- One of four posts that centre a glass photomask on a turning platform as a robot sets it down, two at each of two opposite sides. 160 a year.
- Datum: the turning axis and the platform's top.
- Glass: 152.0 to 152.4 mm square, 6.35 mm thick, 0.4 kg. Its lower face comes to rest 16.5 mm up, on four supports, two on each side of the axis and 63 mm from it toward the guides. Only its lower edges may be touched. Friction about 0.3.
- The robot may be 2 mm off. The guide must stop the glass 76.4 mm from the axis, set to a gauge.
- Platform: M2 threads 79.5 mm from the axis, 15 mm apart; lock washers 4.4 mm across.
- Load: take the whole 4 N sideways on one guide.
- Room: within 120 mm of the axis, and 32 mm high.
- Clean room: no particles, no scratches on the glass.

Glass that arrives up to 2 mm off must slide into place touching nothing but its lower edge. The post therefore has a lead-in that starts level with the resting glass and leans away, 6 mm back over 5.5 mm of height. That is about 43° from level. Wholly on a slope, glass with friction of 0.3 slides from 17° up. Here the lead-in carries only 63 / (63 + 76.4) = 45% of the weight, and the other 55% drags on the supports across the axis. The tangent of the angle less 17° must then exceed 0.3 x 55 / 45 = 0.37, so the glass slides from about 37° up. 43° is enough, but with little to spare: at a friction above 0.35 the glass would stick. So I set a glass down 2 mm off on the first four posts before I mill the rest. If it sticks, the lead-in must go 4 mm back instead of 6, which is 54° from level and still catches glass 2 mm off. It then slides even at a friction of 0.45: the tangent of 54° less 24° is 0.58, and 0.45 x 55 / 45 = 0.55.

PEI is softer than the glass and can be polished. At 160 a year I mill it.

The post is 8 x 9 mm. With 4 N at the foot of the lead-in, 12.5 mm above the foot, it sees 4 x 12.5 / (8 x 9² / 6) = 0.5 MPa, so strength doesn't set its size. Width is limited by the washers: with its 1 mm fillets the post clears them by 0.3 mm.

The foot is 20 x 9 x 4 mm. Its two slots, 6 mm long, let the guide move 3.4 mm inward or 0.6 mm outward from its place, enough to set it against a gauge.

CAD program (FreeCAD, mm):

```python
"""Side guide. The reticle lies toward -y.
Origin: the middle of the foot's underside, on the platform's top, 80.9 mm from the turning axis."""

import FreeCAD as App
import Part
from FreeCAD import Vector

CLEAR = {2: 2.4, 2.5: 2.7, 3: 3.4, 4: 4.5, 6: 6.6}
FOOT_L, FOOT_W, FOOT_T, FOOT_PITCH = 20, 9, 4, 15
GUIDE_W = 8
GUIDE_H = 22
GUIDE_LEAD = 6
GUIDE_R = 1
GUIDE_SLOT = 6
LEDGE_H = 16.5
GUIDE_SLOPE = [(-FOOT_W / 2, LEDGE_H), (GUIDE_LEAD - FOOT_W / 2, GUIDE_H)]
FINGER_SCREW_D = 2

foot = Part.makeBox(FOOT_L, FOOT_W, FOOT_T, Vector(-FOOT_L / 2, -FOOT_W / 2, 0))
upright = Part.makeBox(GUIDE_W, FOOT_W, GUIDE_H, Vector(-GUIDE_W / 2, -FOOT_W / 2, 0))
guide = foot.fuse(upright).removeSplitter()
corners = [
    e for e in guide.Edges
    if abs(abs(e.CenterOfMass.x) - GUIDE_W / 2) < 1e-4
    and abs(e.CenterOfMass.y) < 1e-4
    and abs(e.CenterOfMass.z - FOOT_T) < 1e-4
]
guide = guide.makeFillet(GUIDE_R, corners)

r = CLEAR[FINGER_SCREW_D] / 2
h = GUIDE_SLOT / 2 - r
slot_wire = Part.Wire([
    Part.LineSegment(Vector(r, -h, 0), Vector(r, h, 0)).toShape(),
    Part.Arc(Vector(r, h, 0), Vector(0, h + r, 0), Vector(-r, h, 0)).toShape(),
    Part.LineSegment(Vector(-r, h, 0), Vector(-r, -h, 0)).toShape(),
    Part.Arc(Vector(-r, -h, 0), Vector(0, -h - r, 0), Vector(r, -h, 0)).toShape(),
])
slot = Part.Face(slot_wire).extrude(Vector(0, 0, FOOT_T))
for x in (-FOOT_PITCH / 2, FOOT_PITCH / 2):
    guide = guide.cut(slot.translated(Vector(x, 0, 0)))

# the lead-in starts level with the lower face of the resting glass
points = [Vector(-GUIDE_W, y, z) for y, z in GUIDE_SLOPE + [(-FOOT_W / 2, GUIDE_H)]]
lead_in = Part.Face(Part.makePolygon(points + points[:1])).extrude(Vector(2 * GUIDE_W, 0, 0))
guide = guide.cut(lead_in)

result = guide.removeSplitter()
Part.show(result)
```
